Three fingers of a prosthetic hand are closed by one crank. This rod pushes the bar that they hang on.
- Datum: the bar's pin, x along the line from the crank's pin, y upward toward the circuit board; mm.
- Pins: 3 dia, fixed in crank and bar, 30.3 apart. Rod and bar both move parallel to themselves, so the rod hardly turns in the bar.
- Width: a fork 6.6 wide in the bar; the crank's hub stands on one side.
- Below: the post of the crank's axle, which comes up to y −2.8 at x −25 when the fingers are open.
- Push or pull: 54 N with the servo stalled, gear losses left out.
- The fingers' pegs lie below the line of push, so the joint at the bar tends to fold upward. The bar offers a face at x 11, y −2.95, looking down, with up to about 41 N to be borne there.
- One finger blocked alone bends the rod sideways, the middle one most: its peg stands 22 mm to the side, and 54 N x 22 mm is about 1.2 N m.
- 50 a year.

As a plain link the rod would let the joint fold. So it continues past the bar's pin in a toe, which reaches x 11 and bears under the bar's face with 0.05 mm of gap. The toe tapers from the eye to 1.8 mm. With 41 N at its tip it sees about 17 MPa halfway along, and the rod's aluminium bears about 250.

The push itself is light work: 54 N on 5 x 6 mm is 1.8 MPa. The sideways bending sets the thickness and the material. At 6 mm, which leaves 0.3 mm a side in the fork, 1200 / (5 x 6² / 6) = 40 MPa in the shank. At the crank's pin the bore leaves only 3.6 mm of the eye's width, and 1200 / (3.6 x 6² / 6) = 56 MPa. ABS bears 35, so a printed rod could break as soon as one finger is blocked at stall, not only when it is held there. The rod is therefore milled with a 2 mm cutter from 6 mm aluminium plate (6082-T6, which yields at about 250 MPa, over four times the 56). It weighs 3.5 g. The cutter leaves 1 mm radii in the inner corners, which the model shows sharp; they stay clear of the bar, where those of a 3 mm cutter could touch it.

The eyes are 6.8 mm wide, with 3.2 mm bores that run on the fixed pins. Printing the rod flat in 0.1 mm layers would let the bending pull along the layers, not across them, but even so it is too much for ABS. The metal rod passes about 2 mm under the circuit board, so it is deburred and anodised, which insulates it. Its bores are greased.

The part in FreeCAD (millimetres):

```python
"""Drive rod, drawn as it lies in the hand with the fingers open: x toward the fingertips, z out of the back of the hand,
y across the rod's thickness from one face. The bar's pin, the brief's datum, is at x 98.5, z 18.8; the brief's x axis rises at 30 degrees."""

import math
import FreeCAD as App
import Part
from FreeCAD import Vector


def polar(radius, angle, centre=(0, 0)):
    return (centre[0] + radius * math.cos(math.radians(angle)), centre[1] + radius * math.sin(math.radians(angle)))


RUN = 0.2  # on the diameter of a pivot
LEAD_IN = 0.3
JOINT_PIN = 3
MODULE = 1
CRANK_PINION_TEETH = 12
CRANK_TEETH = 26
CRANK_MESH = 208
CRANK_PINION_AT = (63, -8)
CRANK_AT = polar(MODULE * (CRANK_PINION_TEETH + CRANK_TEETH) / 2, CRANK_MESH - 180, CRANK_PINION_AT)
PEG_R = 8
PEG_ANGLE = 160
CRANK_PIN, ROD_PIN = polar(PEG_R, PEG_ANGLE, CRANK_AT), (98.5, 18.8)
ROD_T = 6  # aluminium plate 6082-T6, milled with a 2 mm cutter and anodised
ROD_WIDTH = 5
ROD_EYE = 3.4
ROD_LENGTH = math.dist(CRANK_PIN, ROD_PIN)
ROD_ANGLE = math.degrees(math.atan2(ROD_PIN[1] - CRANK_PIN[1], ROD_PIN[0] - CRANK_PIN[0]))
# x along the rod, from the bar's pin
ROD = App.Placement(Vector(ROD_PIN[0], 0, ROD_PIN[1]), App.Rotation(Vector(0, -1, 0), ROD_ANGLE))
TOE_ROOT, TOE_TIP, TOE_REAR, TOE_SOLE = (0, 1.5), (11, -3), -18, -4.8
Y = Vector(0, 1, 0)


def pivot(point, d, y0, y1):
    """A hole along y, with a lead-in at y0."""
    r = d / 2
    lead_in = Part.makeCone(r + LEAD_IN, r, LEAD_IN, point + Y * y0, Y)
    hole = Part.makeCylinder(r, y1 - y0 - LEAD_IN, point + Y * (y0 + LEAD_IN), Y)
    return lead_in, hole


pins = [Vector(-ROD_LENGTH, 0, 0), Vector(0, 0, 0)]

bar = Part.makeBox(ROD_LENGTH, ROD_T, ROD_WIDTH, Vector(-ROD_LENGTH, 0, -ROD_WIDTH / 2))
eyes = [Part.makeCylinder(ROD_EYE, ROD_T, pin, Y) for pin in pins]

corners = [(TOE_REAR, -ROD_WIDTH / 2), (TOE_TIP[0], TOE_SOLE), TOE_TIP, TOE_ROOT]
points = [Vector(x, 0, z) for x, z in corners]
toe = Part.Face(Part.makePolygon(points + points[:1])).extrude(Y * ROD_T)
sole_corner = Vector(TOE_TIP[0], ROD_T / 2, TOE_SOLE)
toe = toe.makeFillet(1, [e for e in toe.Edges if e.CenterOfMass.distanceToPoint(sole_corner) < 0.01])

rod = bar.multiFuse(eyes + [toe]).removeSplitter()
for pin in pins:
    for tool in pivot(pin, JOINT_PIN + RUN, 0, ROD_T):
        rod = rod.cut(tool)

result = rod.transformed(ROD.toMatrix())
Part.show(result)
```
